An operator turns this knob by hand to move a wafer stage, many turns at a time, in a clean room. Take the bearing block's front face and the screw's axis as datum.

A steel stub of 6.77 mm diameter stands 28 mm out of the block. It has two flats at 90° to each other, 0.5 mm deep and 6 mm long, centred 12 mm from the face. A lock nut, 13 mm across flats and 4 mm thick, lies against the face, and its thread ends at 5.5 mm.

Below, a fixed housing reaches 63 mm forward of the face, its top 34.5 mm under the axis. Fingers must get round the grip in front of it. Someone may lean on the knob's end with 150 N; the stub takes 16 N m of bending at the thread's end. We need 150 a year.

The housing pushes the grip forward and the stub limits how far. With its end 95 mm from the block, 150 N x 89.5 mm is 13.4 N m, inside the stub's 16. That makes the knob 94 mm long with a 1 mm gap to the block.

The grip is 38 mm in diameter and 38 mm long, diamond-knurled, and 32 mm of it stand in front of the housing. Its rim passes 15.5 mm above the housing. Behind it the barrel is a plain 35 mm. Two shallow grooves ring the outer end.

It is turned from 303 stainless, which machines freely and needs no coating that hands would wear off. Beyond the 30 mm deep bore it stays solid, about 0.75 kg. An 18 mm recess, 6 mm deep, swallows the lock nut. Two M4 set screws at 90° meet the flats; outside their threads the holes open to 4.5 mm.

The model, in FreeCAD:

```python
"""Y knob. The origin is on the screw's axis at the knob's inner end, 1 mm in front of the block's face; Z points away from the block."""

import FreeCAD as App
import Part
from FreeCAD import Vector

STUB_L = 28
STUB_D = 6.8  # the bore; the stub itself is 6.77
KNOB_D = 38
BARREL_D = 35
KNURL_L = 38
Y_KNOB_L = 94
KNOB_SET = 11
KNOB_GROOVES, GROOVE_W, GROOVE_DEPTH, KNOB_CHAMFER, KNURL_CHAMFER = (4.5, 9), 1.8, 0.7, 1, 0.5
KNOB_BORE_L = STUB_L + 2
KNOB_RECESS_D = 18
KNOB_RECESS_L = 6
SET_THREAD_R = 11
CLEARANCE = {2: 2.2, 2.5: 2.9, 3: 3.4, 4: 4.5, 5: 5.5}
X, Y, Z = Vector(1, 0, 0), Vector(0, 1, 0), Vector(0, 0, 1)
ORIGIN = Vector(0, 0, 0)


def rod(place, way, d, length):
    return Part.makeCylinder(d / 2, length, place, way)


def rim(shape, z):
    """The circular edges at height z."""
    return [e for e in shape.Edges if abs(e.CenterOfMass.z - z) < 1e-4]


def knurled_head(d, start, end):
    r = d / 2
    head = rod(Z * start, Z, d, end - start)
    head = head.makeChamfer(KNURL_CHAMFER, rim(head, start))
    head = head.makeChamfer(KNOB_CHAMFER, rim(head, end))
    for groove in KNOB_GROOVES:
        base = Z * (end - groove - GROOVE_W)
        ring = rod(base, Z, d + 2, GROOVE_W).cut(rod(base, Z, 2 * (r - GROOVE_DEPTH), GROOVE_W))
        head = head.cut(ring)
    return head


def set_screw_hole(z, way):
    """A tapped hole from the axis, then a clearance hole out through the barrel."""
    return [
        rod(Z * z, way, 4, SET_THREAD_R),
        rod(Z * z + way * SET_THREAD_R, way, CLEARANCE[4], BARREL_D / 2),
    ]


length = Y_KNOB_L

knob = rod(ORIGIN, Z, BARREL_D, length - KNURL_L)
knob = knob.fuse(knurled_head(KNOB_D, length - KNURL_L, length)).removeSplitter()  # diamond knurl
knob = knob.cut(rod(ORIGIN, Z, KNOB_RECESS_D, KNOB_RECESS_L))  # room for the lock nut
knob = knob.cut(rod(ORIGIN, Z, STUB_D, KNOB_BORE_L))
for way in (X, Y):
    for hole in set_screw_hole(KNOB_SET, way):
        knob = knob.cut(hole)

result = knob.removeSplitter()
Part.show(result)
```
